A 28 kg welding source rides on the carriage of a robot track, on a steel shelf of about 6 kg. Two of these legs hold the shelf, so 200 are needed a year. Measure from the carriage's top face and the track's middle. The shelf's underside is 152 mm up; it reaches from 80 to 490 mm out, and the load's centre is 285 mm out. A fixed guard runs along the track with its lip's inner edge 270 mm out and its top 10 mm up, and the leg travels past it without touching. A cable bracket takes the space up to 54 mm out. When the carriage hits its end buffers, it slows at up to 40 m/s² along the track.

The load's centre lies beyond the guard's lip, but the foot has to stay inside it. So the leg is a plate that stands across the track and leans outward: its foot runs from 80 to 245 mm, its top from 80 to 470 mm. The sloping edge passes the lip's corner with about 4 mm to spare.

I laser-cut it from 8 mm S235 and weld it to carriage and shelf. No bend is needed.

The hard case is the buffer stop, which bends the plate in its thin direction. Two legs share 34 kg × 40 m/s² = 1,360 N. With both ends welded, each sees 680 N × 76 mm = 52 N m at a foot 165 mm long. The stress is 52,000 / (165 × 8² / 6) = 30 MPa. Across the track the plate stands on edge, and the overhanging load hardly stresses it.

CAD program (CadQuery, mm):

```python
"""Stand leg, drawn flat: x runs out from the track's middle, y up from the floor, z through the plate.
The carriage's top face, on which the foot stands, is at y = 225."""

import cadquery as cq

SLEEPER = (160, 884, 20)
BEAM = 120
BEAM_Y = 252
BEAM_TOP = SLEEPER[2] + BEAM
PAD = (60, 16)
RAIL_Z = BEAM_TOP + PAD[1]
BLOCK = (97, 60, 45)
GUARD_LIP = 45
GUARD_SHEET = 3
GUARD_Y = BEAM_Y + BEAM / 2 + GUARD_SHEET
CARRIAGE_PLATE = 25
BLOCK_SEAT = (120, 80, 1)  # milled under the plate
CARRIAGE_Z = RAIL_Z + BLOCK[2] - BLOCK_SEAT[2] + CARRIAGE_PLATE
STAND_Y = (80, 490)
STAND_Z = 385
STAND_PLATE = 8

top = STAND_Z - STAND_PLATE
leg = (
    cq.Workplane("XY")
    .polyline([
        (STAND_Y[0], CARRIAGE_Z),
        (GUARD_Y - GUARD_LIP - 25, CARRIAGE_Z),
        (STAND_Y[1] - 20, top - 20),
        (STAND_Y[1] - 20, top),
        (STAND_Y[0], top),
    ])
    .close()
    .extrude(STAND_PLATE)
    .edges("|Z").edges(">X").edges("<Y")
    .fillet(10)
)

result = leg
```
